- Carries a scale's pan from the moving upright inside the case. Datum: the pan's seat, midway between the two sides.
- Pan: a 1 mm steel plate with flanges that hang 4.5 mm below it, bearing on the seat and held by two M3 screws from above at x ±24. It must not rock.
- Upright: two vertical faces 73.6 mm apart, each with tapped M3 holes 44.5 and 79.5 mm below the seat, reached from outside.
- Case top: 31.5 mm below the seat, with two 14 mm square holes centred at x ±38. The piece is fitted down through them.
- Travel: 16.4 mm down. A 15 mm knob, 6.5 mm behind centre, stands 24.5 mm below the seat; its 4.5 mm centre reaches 20.5 mm below.
- Load: 49 N in use, 200 N when leaned on.
- Visible, wiped damp.
- 50,000 a year.

A bent rod passes small holes and is easy to wipe. I use 6 mm mild steel, chromed, with 12 mm bends and legs 76 mm apart.

A plate would rock on a round rod, so the top is milled flat 2 mm above the rod's axis. The M3 holes are tapped through there, on the straight between the bends. Alone, as a simple beam with 200 N in the middle, the milled section would see 200 × 76/4/16 = 238 MPa, and 100 × 14/5.45 = 257 MPa at the screw holes, past the 235 MPa yield. The flanged plate spreads the load towards the bends, which should lower that; a test must confirm it.

The leg ends are flattened to 2.4 by 11.8 mm over 45 mm. They lie flat on the upright's faces, take two 3.4 mm holes each and still pass the 14 mm holes with 1.1 mm to spare a side. At full travel the rod, only 5 mm deep below the seat, stays about 3 mm above the knob's rim.

The model, in FreeCAD:

```python
"""Yoke. Origin on the rod's axis in the middle of its top run, 2 mm below the pan's seat.

YOKE_Z, LEG_END_Z and LEG_SCREW_Z are heights above the table that the scale stands on.
"""

import FreeCAD as App
import Part
from FreeCAD import Vector

M3 = 3
M3_CLEAR = 3.4
PLATFORM_SCREW_X = 24
ROD, LEG_X, YOKE_Z, YOKE_R = 6, 38, 199.5, 12
YOKE_SEAT = 2  # a flat so far above the rod's middle keeps the platform from rocking
LEG_END_Z, FLAT_L, LEG_SCREW_Z = 117, 45, (122, 157)  # flattened ends, edgewise to the front
FLAT_T, FLAT_W, FLAT_RUN = 0.4 * ROD, 1.96 * ROD, 1.2 * ROD

X, Y, Z = Vector(1, 0, 0), Vector(0, 1, 0), Vector(0, 0, 1)

flat = LEG_END_Z + FLAT_L - YOKE_Z
bend_x = LEG_X - YOKE_R
top_run = Part.makeCylinder(ROD / 2, bend_x, Vector(0, 0, 0), X)
section = Part.Face(Part.Wire(Part.makeCircle(ROD / 2, Vector(bend_x, 0, 0), X)))
bend = section.revolve(Vector(bend_x, 0, -YOKE_R), Y, 90)
leg_bottom = Vector(LEG_X, 0, flat + FLAT_RUN)
leg = Part.makeCylinder(ROD / 2, -YOKE_R - leg_bottom.z, leg_bottom, Z)

round_wire = Part.Wire(Part.makeCircle(ROD / 2, leg_bottom, Z))
x1, x2 = LEG_X - FLAT_T / 2, LEG_X + FLAT_T / 2
y1, y2 = -FLAT_W / 2, FLAT_W / 2
flat_wire = Part.makePolygon(
    [
        Vector(x1, y1, flat),
        Vector(x2, y1, flat),
        Vector(x2, y2, flat),
        Vector(x1, y2, flat),
        Vector(x1, y1, flat),
    ]
)
transition = Part.makeLoft([round_wire, flat_wire], True)
end = Part.makeBox(FLAT_T, FLAT_W, FLAT_L, Vector(x1, y1, flat - FLAT_L))

leg_holes = [
    Part.makeCylinder(M3_CLEAR / 2, 2 * LEG_X, Vector(0, 0, z - YOKE_Z), X) for z in LEG_SCREW_Z
]
platform_hole = Part.makeCylinder(M3 / 2, 2 * ROD, Vector(PLATFORM_SCREW_X, 0, -ROD), Z)
above_seat = Part.makeBox(4 * LEG_X, 2 * ROD, ROD, Vector(-2 * LEG_X, -ROD, YOKE_SEAT))

half = top_run.multiFuse([bend, leg, transition, end])
half = half.cut(leg_holes + [platform_hole, above_seat])
yoke = half.fuse(half.mirror(Vector(0, 0, 0), X)).removeSplitter()

result = yoke
Part.show(result)
```
